- Corner upright at the handle end of a hospital cart's welded frame. One part must serve both corners of that end.
- Datum: centre of the lower end. A castor plate is welded below; the worktop lies on top at 702 mm.
- Rails 50 mm square meet it at heights 25 and 677 mm: one lengthwise, on the face away from the handle, and one crosswise.
- Panels cover the handle face and the outer side face, with M6 screws at 13, 339 and 665 mm. They sit in flush nuts that need 9 mm holes.
- A push handle of 25 mm tube enters the handle face at 643 mm. An M8 screw from inside the cart holds its end.
- Loads: when the cart rocks on two wheels, 440 N from a wheel up to 165 mm beside the post's axis; 70 N on the handle, 72 mm out.
- Indoors, wiped with disinfectant. 40 a year.

The rails are 50 mm square, so the post is the same 50 x 2.5 mm box tube, sawn to 702 mm, drilled, welded and powder coated. A wheel load of 440 N at 165 mm bends it with 73 N m, which is under 20 MPa even at the lowest panel holes; the joints set the size, not the load.

The handle passes through a 25.5 mm hole in the outer wall and stops against the inside of the far wall, where a 9 mm hole takes the M8 screw. The screw's 14 mm head ends only 2 mm below the upper lengthwise rail, and a 3 mm fillet weld there would overlap it by 1 mm and keep it from seating. So the middle 20 mm of that rail's underside stays unwelded at the post, which clears the head by 3 mm on each side; about 170 mm of weld round the rail's end still hold it. The gap goes on the frame's weld drawing, for both corners. The two walls share the handle's moment: 70 N × 72 mm over about 46 mm is 110 N on the far wall, and the outer wall takes 180 N. A handle fixed to one wall alone would bend that wall.

Panel holes of 9 mm lie in three faces, the handle face and both sides, so the same post fits either corner. On the side that is not outside, the upper and lower holes open into the crosswise rails and let welding gas out.

The part in FreeCAD (millimetres):

```python
"""Handle post."""

import FreeCAD as App
import Part
from FreeCAD import Vector

CLEAR = {2.5: 2.9, 3: 3.4, 4: 4.5, 5: 5.5, 6: 6.6, 8: 9}
RIVET_NUT_D = 9
BOX, BOX_WALL, BOX_R = 50, 2.5, 5
POST_L = 702
RAIL_LEVELS = (BOX / 2, POST_L - BOX / 2)
PANEL_DROP = 12  # panel screws lie under the middle of the rails
PANEL_LEVELS = (RAIL_LEVELS[0] - PANEL_DROP, POST_L / 2 - PANEL_DROP, RAIL_LEVELS[1] - PANEL_DROP)
HANDLE_Z = POST_L - 59  # the M8 head ends 2 below the upper long rail: no weld on the middle 20 of that rail's underside
HANDLE_HOLE = 25.5


def drill(shape, places, d, depth):
    """Drill into the faces at places, each a point and the face's outward normal."""
    return shape.cut([Part.makeCylinder(d / 2, depth, at, -way) for at, way in places])


def rounded_bar(size, r, length):
    bar = Part.makeBox(size, size, length, Vector(-size / 2, -size / 2, 0))
    return bar.makeFillet(r, [e for e in bar.Edges if e.BoundBox.ZLength > length / 2])


def box_section(length):
    outer = rounded_bar(BOX, BOX_R, length)
    return outer.cut(rounded_bar(BOX - 2 * BOX_WALL, BOX_R - BOX_WALL, length))


def panel_screw_places(ways):
    return [(Vector(x * BOX / 2, y * BOX / 2, z), Vector(x, y, 0)) for x, y in ways for z in PANEL_LEVELS]


HANDLE_POST_SIDES = [(-1, 0), (0, -1), (0, 1)]


def make_handle_post():
    post = box_section(POST_L)
    post = drill(post, panel_screw_places(HANDLE_POST_SIDES), RIVET_NUT_D, 2 * BOX_WALL)
    post = drill(post, [(Vector(-BOX / 2, 0, HANDLE_Z), Vector(-1, 0, 0))], HANDLE_HOLE, 2 * BOX_WALL)
    post = drill(post, [(Vector(BOX / 2, 0, HANDLE_Z), Vector(1, 0, 0))], CLEAR[8], 2 * BOX_WALL)
    return post


result = make_handle_post()
Part.show(result)
```
